This is the outer half of a right-hand mecanum wheel's hub, 65 mm across and 30 mm wide. Datum: wheel's middle plane, z outward.

- Nine rollers, 28.5 mm long, 13 mm across in the middle and 9.9 at the ends. Axes cross z 0 at radius 26, the first on +x, its outer end leaning 45° to +y.
- Roller pins, 2 mm, come from the inner side. Their chamfered tips stop here, 17.4 mm from the roller's middle.
- Inner half meets this one at z 0. It has the same screw features, turned over about x.
- Drive hexagon, 12 mm across flats, reaches z 6.
- Spoked cap: radius 13.9 at z 1.5, 14.1 at z 11.5. Three 4.6 mm posts on radius 10.7 at 30°, 150° and 270° end at z 0.5; 2.2 mm screws enter them from behind.
- Loads: 16 N on one roller, 0.7 N m.
- 2,000 a year.

Nine tilted pin seats would normally call for nine slides. I avoid them by making each seat a channel, open toward the middle plane, so a plain two-plate mould forms it. The bed is 2.05 mm across and 2.9 mm deep, and an upright wall catches the pin's chamfer, so the tip is held all round. Its funnel and the pin's chamfer leave 1.7 mm bearing. If one seat takes the full 16 N, it sees 16 / (2 x 1.7) = 4.7 MPa, which suits PA6.

Lobes with a 4 mm tip radius carry the seats, 0.25 mm clear of each roller's end. Notches between them keep 0.5 mm from the treads. Lobes and rim are hollowed from behind to avoid thick sections; the barrel wall is 1.8 mm and the floor 1.5.

A hexagonal sleeve, 12.2 mm across flats and 5.5 mm high, takes the torque. Three 4.8 mm holes pass the cap's posts. Three collars, 0.5 mm high, between them enter the other half's holes and centre the two.

CAD program (CadQuery, mm):

```python
"""Hub half right."""

import cadquery as cq
from math import asin, atan2, cos, degrees, hypot, radians, sin, tan

WHEEL_D, WHEEL_W = 65, 30
COUPLER_AF = 12
ROLLERS, SKEW, PIN_CIRCLE_R = 9, 45, 26
ROLLER_L = 28.5
END_PLAY = 0.25
PIN_D = 2
PIN_CHAMFER = 0.6
HUB_TOP = WHEEL_W / 2
CUP_R, CUP_TOP, MOUTH_R, RING_R, DOME_R, MOUTH_FILLET = 14.4, 11, 17.5, 18.8, 23.3, 0.8
RING_H = 0.4  # the ring round the recess stands so far above the dome
LOBE_FACE = ROLLER_L / 2 + END_PLAY  # along the pin from the roller's middle
PIN_BORE, PIN_TIP = PIN_D + 0.05, LOBE_FACE + 2.9  # the plain shank slips through the inner lobe, and its tip stops in the outer
TIP_WALL = PIN_TIP - PIN_CHAMFER + PIN_BORE / 2  # the wall on which the tip's chamfer lies
SEAT_FUNNEL, FUNNEL_ANGLE, CHANNEL_H, SHUT_OFF = 0.6, 30, 6, 3
WIDEST_Z = LOBE_FACE * cos(radians(SKEW))  # dome and lobes are widest here
LOBE_TIP, LOBE_TIP_R = (25.7, LOBE_FACE * sin(radians(SKEW))), 4
LOBE_ROOT, LOBE_ROOT_R, LOBE_BLEND, VALLEY_ANGLE = (17.6, 14.4), 4.25, 1.2, 18
NOTCH_END, NOTCH_MID = 5.6, 7.6  # a notch's flank from the pin, at the lobe's face and at the roller's middle
NOTCH_FLOOR = [(19.4, 6), (21.7, 10.2), (22.1, 16)]  # floor and flank keep 0.5 from the tread
HUB_WALL, HUB_FLOOR, RIM_Z, DRAFT, ROOT_R = 1.8, 1.5, 8.6, 1, 0.5
GROOVE = [(18.3, 12.9), (19.3, 12.9), (19.7, RIM_Z)]  # cores the rim out from behind
LOBE_CORE, LOBE_CORE_W, LOBE_CORE_Z = ((21.6, 12.8), (15, 11.8)), 3.4, 12.5
SLEEVE_AF, SLEEVE_WALL, SLEEVE_H, LEAD_IN = COUPLER_AF + 0.2, 1.4, 5.5, 0.3
HUB_SCREWS, HUB_SCREW_R, HUB_SCREW_ANGLE = 3, 10.7, 30
POST_D = 4.6
POST_PLAY = 0.2
COLLAR_H = 0.5
HUB_SCREW_CLEAR = 2.4
SLOPE = tan(radians(DRAFT))


def turned(*points):
    """A profile of radii and heights, revolved about the wheel's axis."""
    return cq.Workplane("XZ").polyline(points).close().revolve(360, (0, 0, 0), (0, 1, 0))


def per_roller(first):
    """Copies of the first roller's feature, one for each roller."""
    shape = first.val()
    return cq.Workplane("XY").polarArray(0, 0, 360, ROLLERS).eachpoint(lambda loc: shape.moved(loc))


def pin_plane():
    """The first roller's frame in the hub: z along its pin, x away from the wheel's axis."""
    return cq.Plane(origin=(PIN_CIRCLE_R, 0, 0), xDir=(1, 0, 0), normal=(0, sin(radians(SKEW)), cos(radians(SKEW))))


def beside_pin(along, across):
    """The hub's y and z of a point so far along the first pin, and so far across it toward the hub's face."""
    point = pin_plane().toWorldCoords((0, -across, along))
    return point.y, point.z


def lobe():
    """A round-ended finger from the dome to the end of the first pin."""
    tip, root = cq.Vector(*LOBE_TIP, WIDEST_Z), cq.Vector(*LOBE_ROOT, WIDEST_Z)
    axis = root - tip
    span = axis.Length
    lean = asin((LOBE_ROOT_R - LOBE_TIP_R) / span)
    tangent = radians(90) + lean
    nose_mid, heel_mid = (tangent + radians(180)) / 2, tangent / 2
    return (
        cq.Workplane(cq.Plane(origin=tip, xDir=axis, normal=axis.cross(cq.Vector(0, 0, -1))))
        .moveTo(-LOBE_TIP_R, 0)
        .threePointArc(
            (LOBE_TIP_R * cos(nose_mid), LOBE_TIP_R * sin(nose_mid)),
            (LOBE_TIP_R * cos(tangent), LOBE_TIP_R * sin(tangent)),
        )
        .lineTo(span + LOBE_ROOT_R * cos(tangent), LOBE_ROOT_R * sin(tangent))
        .threePointArc(
            (span + LOBE_ROOT_R * cos(heel_mid), LOBE_ROOT_R * sin(heel_mid)),
            (span + LOBE_ROOT_R, 0),
        )
        .close()
        .revolve(360, (0, 0, 0), (1, 0, 0))
    )


def roller_notches():
    """A V for each roller's end: one side is its lobe's face, the other follows the roller."""
    notch = (
        cq.Workplane("YZ")
        .workplane(offset=CUP_R)
        .polyline([beside_pin(LOBE_FACE, NOTCH_END), beside_pin(0, NOTCH_MID), beside_pin(LOBE_FACE, -NOTCH_MID)])
        .close()
        .extrude(WHEEL_D / 2 - CUP_R)
    )
    floor = turned((0, 0), (NOTCH_FLOOR[0][0], 0), *NOTCH_FLOOR, (0, NOTCH_FLOOR[-1][1]))
    return per_roller(notch).combine().cut(floor)


def hub_star():
    """The dome and its lobes, blended and still solid."""
    under = 2 * WIDEST_Z - HUB_TOP
    dome = (
        cq.Workplane("XZ")
        .moveTo(RING_R, under)
        .threePointArc((DOME_R, WIDEST_Z), (RING_R, HUB_TOP))
        .lineTo(0, HUB_TOP)
        .lineTo(0, under)
        .close()
        .revolve(360, (0, 0, 0), (0, 1, 0))
        .rotate((0, 0, 0), (0, 0, 1), VALLEY_ANGLE)
    )
    return (
        dome.union(per_roller(lobe()))
        .edges("%BSPLINE")
        .fillet(LOBE_BLEND)
        .cut(cq.Workplane("XY").circle(WHEEL_D / 2).extrude(RIM_Z))
    )


def lobe_core():
    """Hollows the first lobe from behind"""
    (ax, ay), (bx, by) = LOBE_CORE
    depth = LOBE_CORE_Z - (RIM_Z - 1)
    width = LOBE_CORE_W + 2 * depth * tan(radians(2 * DRAFT))
    return (
        cq.Workplane("XY", origin=(0, 0, RIM_Z - 1))
        .center((ax + bx) / 2, (ay + by) / 2)
        .slot2D(hypot(ax - bx, ay - by) + width, width, degrees(atan2(ay - by, ax - bx)))
        .extrude(depth, taper=2 * DRAFT)
    )


def hexagon(across_flats, z=0):
    """A hexagon about the wheel's axis, with a corner on x."""
    return cq.Workplane("XY", origin=(0, 0, z)).polygon(6, across_flats / cos(radians(30)))


def hub_blank():
    """A right-hand half without its pin seats. Two halves, face to face, make a hub; each one's collars enter the other's wide holes."""
    foot = CUP_R - SLOPE * CUP_TOP
    hub = hub_star().cut(roller_notches()).cut(per_roller(lobe_core()))

    # the step round the ring
    hub = hub.cut(
        turned(
            (RING_R, HUB_TOP + RING_H),
            (RING_R + 2 * RING_H, HUB_TOP - RING_H),
            (DOME_R, HUB_TOP - RING_H),
            (DOME_R, HUB_TOP + RING_H),
        )
    )
    hub = hub.cut(turned((0, 0), (GROOVE[-1][0] + SLOPE * RIM_Z, 0), *GROOVE[::-1], (0, GROOVE[0][1])))

    # barrel
    hub = hub.union(
        turned(
            (0, 0),
            (foot + HUB_WALL, 0),
            (CUP_R + HUB_WALL, CUP_TOP - 1),
            (GROOVE[0][0] + 0.4, GROOVE[0][1] + 0.4),
            (0, GROOVE[0][1] + 0.4),
        )
    )
    recess = (
        turned((0, HUB_FLOOR), (foot, HUB_FLOOR), (CUP_R, CUP_TOP), (MOUTH_R, HUB_TOP), (0, HUB_TOP))
        .edges("<Z")
        .fillet(ROOT_R)
    )
    hub = hub.cut(recess).edges(">Z").edges(cq.selectors.RadiusNthSelector(0)).fillet(MOUTH_FILLET)

    sleeve = hexagon(SLEEVE_AF + 2 * SLEEVE_WALL, HUB_FLOOR).extrude(SLEEVE_H - HUB_FLOOR, taper=DRAFT)
    hub = hub.union(sleeve).edges("#Z").edges("<Z").fillet(ROOT_R)
    hub = hub.cut(hexagon(SLEEVE_AF).extrude(SLEEVE_H))
    hub = (
        hub.faces(cq.selectors.NearestToPointSelector((0, 0, SLEEVE_H)))
        .wires(cq.selectors.LengthNthSelector(0))
        .edges()
        .chamfer(LEAD_IN)
    )

    wide_holes = (
        cq.Workplane("XY")
        .polarArray(HUB_SCREW_R, HUB_SCREW_ANGLE, 360, HUB_SCREWS)
        .circle((POST_D + POST_PLAY) / 2)
        .extrude(HUB_FLOOR)
    )
    collar = cq.Solid.makeCone(POST_D / 2 - LEAD_IN, POST_D / 2, COLLAR_H, cq.Vector(0, 0, -COLLAR_H))
    collars = (
        cq.Workplane("XY")
        .polarArray(HUB_SCREW_R, -HUB_SCREW_ANGLE, 360, HUB_SCREWS)
        .eachpoint(lambda loc: collar.moved(loc))
    )
    screw_holes = (
        cq.Workplane("XY")
        .polarArray(HUB_SCREW_R, -HUB_SCREW_ANGLE, 360, HUB_SCREWS)
        .circle(HUB_SCREW_CLEAR / 2)
        .extrude(HUB_FLOOR, both=True)
    )
    return hub.cut(wide_holes).union(collars).cut(screw_holes)


def channel_section(radius):
    """A round bed for the pin between two drafted flanks, drawn on the first lobe's face."""
    lean = radians(SHUT_OFF)
    x, y = radius * cos(lean), -radius * sin(lean)
    top_x, top_y = x + CHANNEL_H * sin(lean), y + CHANNEL_H * cos(lean)
    return (
        cq.Workplane(pin_plane())
        .workplane(offset=LOBE_FACE)
        .moveTo(-x, y)
        .threePointArc((0, -radius), (x, y))
        .lineTo(top_x, top_y)
        .lineTo(-top_x, top_y)
        .close()
    )


def upright(along):
    """A wall that crosses the first pin's axis so far along it, and stands along the hub's axis but for its draft."""
    return cq.Plane(
        origin=pin_plane().toWorldCoords((0, 0, along)),
        xDir=(1, 0, 0),
        normal=(0, cos(radians(SHUT_OFF)), sin(radians(SHUT_OFF))),
    )


def pin_seat():
    """The first lobe's channel from its face: a round bed and two flanks for the pin, as far as an upright wall.
    In the outer lobe the pin's tip stops on the channel's end with its chamfer on that wall, so that it is held on all four sides"""
    bed = channel_section(PIN_BORE / 2).extrude(PIN_TIP - LOBE_FACE)
    funnel = channel_section(PIN_BORE / 2 + SEAT_FUNNEL * tan(radians(FUNNEL_ANGLE))).extrude(
        SEAT_FUNNEL, taper=FUNNEL_ANGLE
    )
    beyond = cq.Workplane(upright(TIP_WALL)).rect(4 * CHANNEL_H, 4 * CHANNEL_H).extrude(2 * CHANNEL_H)
    return bed.union(funnel).cut(beyond)


result = hub_blank().cut(per_roller(pin_seat()))
```
